Between a foot pad and a small tactile switch we need a part that closes the switch and then gives way, so that a stamping foot can't crush it. Take the upper face of a shim (4 mm bore, 8 mm outside) in the pad as datum. The pad's bore above it is 6.4 mm, narrowest at its roof 10.5 mm up. A spring of 5.5 mm outside and 4.3 mm inside diameter presses this part onto the shim with 3 N and is 9 mm long when fitted. Below, the part passes a return spring of 6 mm bore and a 3.6 mm guide hole 20.5 to 22.5 mm down. The switch's 3 mm button waits at 23.8 mm, with 0.7 mm of travel at 1.6 N. The pad moves 2.5 mm. Yearly need: 12,000.

It slides in plastic and steel without care, so I mould it in acetal, as a headed pin.

The 6 mm head, 1.5 mm thick, overlaps the shim's bore by 1 mm, or 0.3 mm at its flat, and fills the height left by the 9 mm spring. The pin reaches 23.5 mm down, which leaves 0.3 mm to the button at rest, so tolerances do not hold the switch closed. Contact and switch travel use 1.0 mm of the stroke; the part must then yield 1.5 mm. Its upper end, which centres the spring, stops 2.2 mm short of the roof and so never reaches it.

The pin is 3.6 mm at the head and drafted 0.6 degrees both ways from there, which makes it about 3.2 mm in the guide hole, with 0.2 mm of play a side. A flat 0.7 mm deep on the head takes the gate, so its stub cannot rub the bore.

The model, in CadQuery:

```python
"""Plunger. The inner spring, on its upper end, holds its head on the shim until the switch has closed"""

import math

import cadquery as cq

HEIGHT = 47
SHEET = 1.5
FOOT_H = 3.5
TOP = FOOT_H + HEIGHT
CEILING = TOP - SHEET
STROKE = 2.5
PAD_PROUD = 3.2
PAD_ROOF = 3.2
LEAD_IN = 0.6
DRAFT = 0.6
HEAD_D = 6
HEAD_H = 1.5
PIN_D = 3.6
GATE_FLAT = 0.7  # on the plunger's head, keeps the gate's vestige off the pad's bore
PLUNGER_GAP, OVERTRAVEL = 0.3, 2.2  # to the switch at rest; room to yield once the switch has closed
INNER_L = 9
HOLDER_FLOOR = 3
BOSS_H = 24.5
SWITCH_H = 5.2
STANDOFF_L = 12
DECK = TOP - STANDOFF_L  # top of the floor of the holder, which has the guide hole and hangs on standoffs
DROP = CEILING - DECK
SKIRT_H = DROP - STROKE
PAD_H = SKIRT_H + SHEET + PAD_PROUD
SEAT = PAD_H - PAD_ROOF - INNER_L - HEAD_H  # in the pad, for the shim that keeps the plunger
PLUNGER_L = STROKE + SEAT + HOLDER_FLOOR + BOSS_H - SWITCH_H - PLUNGER_GAP

flat_y = HEAD_D / 2 - GATE_FLAT
flat_x = math.sqrt((HEAD_D / 2) ** 2 - flat_y**2)

plunger = (
    cq.Workplane("XY")
    .moveTo(-flat_x, flat_y)
    .threePointArc((0, -HEAD_D / 2), (flat_x, flat_y))
    .close()
    .extrude(HEAD_H, taper=DRAFT)
)
for length in (HEAD_H + INNER_L - OVERTRAVEL, -PLUNGER_L):
    plunger = plunger.union(cq.Workplane("XY").circle(PIN_D / 2).extrude(length, taper=DRAFT))
plunger = plunger.faces("<Z or >Z").edges().fillet(LEAD_IN)

result = plunger
```
